A cart's drive wheel is carried between two bearings and turned by a hollow-shaft reducer beside it. Distances run from the wheel's mid-plane. The hub is 190 mm long with a 90 mm bore. The bearings have 80 mm bores, are 33 mm wide and start 146 mm to each side; M80x2 locknuts hold them from outside. On the outboard side, a loose sleeve fills the 51 mm between hub and bearing. On the inboard side, one seal runs on 100 mm between hub and bearing, and another on 75 mm beyond the nut. The reducer's 70 mm bore starts 235 mm inboard and is 300 mm long, and an M20 bolt draws it on from the far end. The wheel brings 99 kN and up to 4,300 N m, reversing; the reducer's torque support adds 10 kN, acting 540 mm inboard. The need is 120 a year.

The bores set the diameters, so strength has to come from the steel. At the reducer's shoulder, 10 kN × 305 mm bends the section, 69.4 mm in its undercut, to about 93 N/mm², and 4,300 N m twists it to 66, together about 147. At the wheel, 99 kN over 325 mm gives about 112 N/mm². The torque support's 10 kN, 377.5 mm beyond the middle of the inner bearing, can add 26, and the torque twists the section to 30, together about 148 before the keyway. Both reverse, so I use heat-treated 42CrMo4.

A 100 mm collar, 51 mm long, stops the wheel on one side and the inner bearing on the other, and carries the seal. Everything else steps down from it, so the wheel goes on from the outboard end.

The shaft is 687 mm long and stops 45 mm short of the hollow shaft's end, leaving room for a forcing nut to press the reducer off. It is turned, then milled for a 25 mm and a 20 mm key. The seats are ground between centres, with 4 mm reliefs between bearing seats and threads. A grinding wheel can't leave a sharp inside corner, and reversed bending would start a crack there. So the shoulders that stop the wheel, the inner bearing and the reducer have undercuts with a 0.8 mm radius, 0.3 mm deep in the seat and 0.2 mm in the shoulder, which clear even a sharp-edged bore. The other turned inside corners have a 0.8 mm radius, and the corners along the keyway floors 0.5 mm, which clears the keys' chamfered edges. The reducer's shoulder keeps a flat only 0.7 mm wide, so the M20 is tightened to no more than 80 N m: about 20 kN, or 125 N/mm² there.

CAD program (CadQuery, mm):

```python
"""Drive shaft."""

import cadquery as cq

PITCH = {3: 0.5, 4: 0.7, 5: 0.8, 6: 1, 8: 1.25, 10: 1.5, 12: 1.75, 16: 2, 20: 2.5}  # ISO 261
TAP_DRILL = {3: 2.5, 4: 3.3, 5: 4.2, 6: 5, 8: 6.8, 10: 8.5, 12: 10.2, 16: 14, 20: 17.5}
LEAD_IN = 1
TRACK_Y = 640
HUB_L = 190
BEARING_D = 80
BEARING_W = 33
BEARING_AT = 146
NUT_AT = BEARING_AT + BEARING_W
SEAT_D, COLLAR_D, SEAL_SEAT_D, REDUCER_BORE = 90, 100, 75, 70
THREAD_END, RELIEF_D, RELIEF_W = NUT_AT + 18, 77, 4  # M80x2
REDUCER_Y, HOLLOW_L = 255, 300
SHOULDER_AT = REDUCER_Y + HOLLOW_L / 2 - TRACK_Y
REDUCER_SEAT_L = 255  # short of the hollow shaft's end, which leaves room for a forcing nut
SHAFT_TIP, REDUCER_KEY_AT = SHOULDER_AT - REDUCER_SEAT_L, SHOULDER_AT - REDUCER_SEAT_L / 2
TIP_THREAD_DEPTH = 42  # M20
WHEEL_KEY, WHEEL_KEY_DEPTH = (25, 14, 125), 9  # DIN 6885 A: width, height, length
REDUCER_KEY, REDUCER_KEY_DEPTH = (20, 12, 220), 7.5  # DIN 6885 A
CORNER_R, KEYWAY_R = 0.8, 0.5  # of inside corners, where reversed bending would crack a sharp one
UNDERCUT = [(0, 2.5), (-0.3, 1.4), (-0.3, -0.2), (0.6, -0.2), (0.8, 0)]  # (out from the seat, along it from the shoulder)


def stepped(start, steps, lead=LEAD_IN):
    """(radius, z) along diameters that follow one another as (diameter, z of its end), with a lead-in on each open edge."""
    points = []
    for k, (d, end) in enumerate(steps):
        first = k == 0 or d - steps[k - 1][0] > 4 * lead
        last = k == len(steps) - 1 or d - steps[k + 1][0] > 4 * lead
        points += [(d / 2 - lead, start), (d / 2, start + lead)] if first else [(d / 2, start)]
        points += [(d / 2, end - lead), (d / 2 - lead, end)] if last else [(d / 2, end)]
        start = end
    return points


def half_section(outside, undercuts=(), corners=()):
    """The face that a round piece is revolved from, with its undercuts, and a radius in these corners."""
    section = cq.Sketch().polygon([*outside, (0, outside[-1][1]), (0, outside[0][1]), outside[0]])
    for undercut in undercuts:
        section.polygon([*undercut, undercut[0]], mode="s")
    for x, z in corners:
        section.reset().vertices(cq.selectors.NearestToPointSelector((x, z, 0))).fillet(CORNER_R)
    return section.reset()


WHEEL_FIT, BEARING_FIT, REDUCER_FIT = SEAT_D + 0.08, BEARING_D + 0.02, REDUCER_BORE - 0.02  # s6, m6, h6
SHAFT_STEPS = [(REDUCER_FIT, SHOULDER_AT), (SEAL_SEAT_D, -THREAD_END), (BEARING_D, -NUT_AT - RELIEF_W / 2), (RELIEF_D, RELIEF_W / 2 - NUT_AT),
               (BEARING_FIT, -BEARING_AT), (COLLAR_D, -HUB_L / 2), (WHEEL_FIT, HUB_L / 2 - 2), (BEARING_FIT, NUT_AT - RELIEF_W / 2),
               (RELIEF_D, NUT_AT + RELIEF_W / 2), (BEARING_D, THREAD_END)]
UNDERCUTS = [[(d / 2 + u, z + way * v) for u, v in UNDERCUT]  # at the shoulders that stop reducer, inner bearing and wheel
             for d, z, way in ((REDUCER_FIT, SHOULDER_AT, -1), (BEARING_FIT, -BEARING_AT, -1), (WHEEL_FIT, -HUB_L / 2, 1))]
INSIDE_CORNERS = ([undercut[2] for undercut in UNDERCUTS] + [(SEAL_SEAT_D / 2, -THREAD_END), (BEARING_FIT / 2, HUB_L / 2 - 2)]
                  + [(RELIEF_D / 2, side * NUT_AT + end * RELIEF_W / 2) for side in (-1, 1) for end in (-1, 1)])


def key_blank(key, along, seat):
    """A round-ended key, standing on its seat on the +x side of a shaft."""
    return cq.Workplane("YZ", origin=(seat, 0, along)).slot2D(key[2], key[0], 90).extrude(key[1])


shaft = (
    cq.Workplane("XZ")
    .placeSketch(half_section(stepped(SHAFT_TIP, SHAFT_STEPS), undercuts=UNDERCUTS, corners=INSIDE_CORNERS))
    .revolve(360, (0, 0, 0), (0, 1, 0))
    .cut(key_blank(WHEEL_KEY, 0, SEAT_D / 2 - WHEEL_KEY_DEPTH))
    .cut(key_blank(REDUCER_KEY, REDUCER_KEY_AT, REDUCER_BORE / 2 - REDUCER_KEY_DEPTH))
)
shaft = shaft.faces("|X").edges().fillet(KEYWAY_R)  # along both keyway floors

tip = cq.Workplane("XY", origin=(0, 0, SHAFT_TIP))
shaft = (
    shaft
    .cut(tip.circle(20 / 2).extrude(TIP_THREAD_DEPTH))  # M20
    .cut(tip.circle(TAP_DRILL[20] / 2).extrude(TIP_THREAD_DEPTH + 3 * PITCH[20]))
)

result = shaft
```
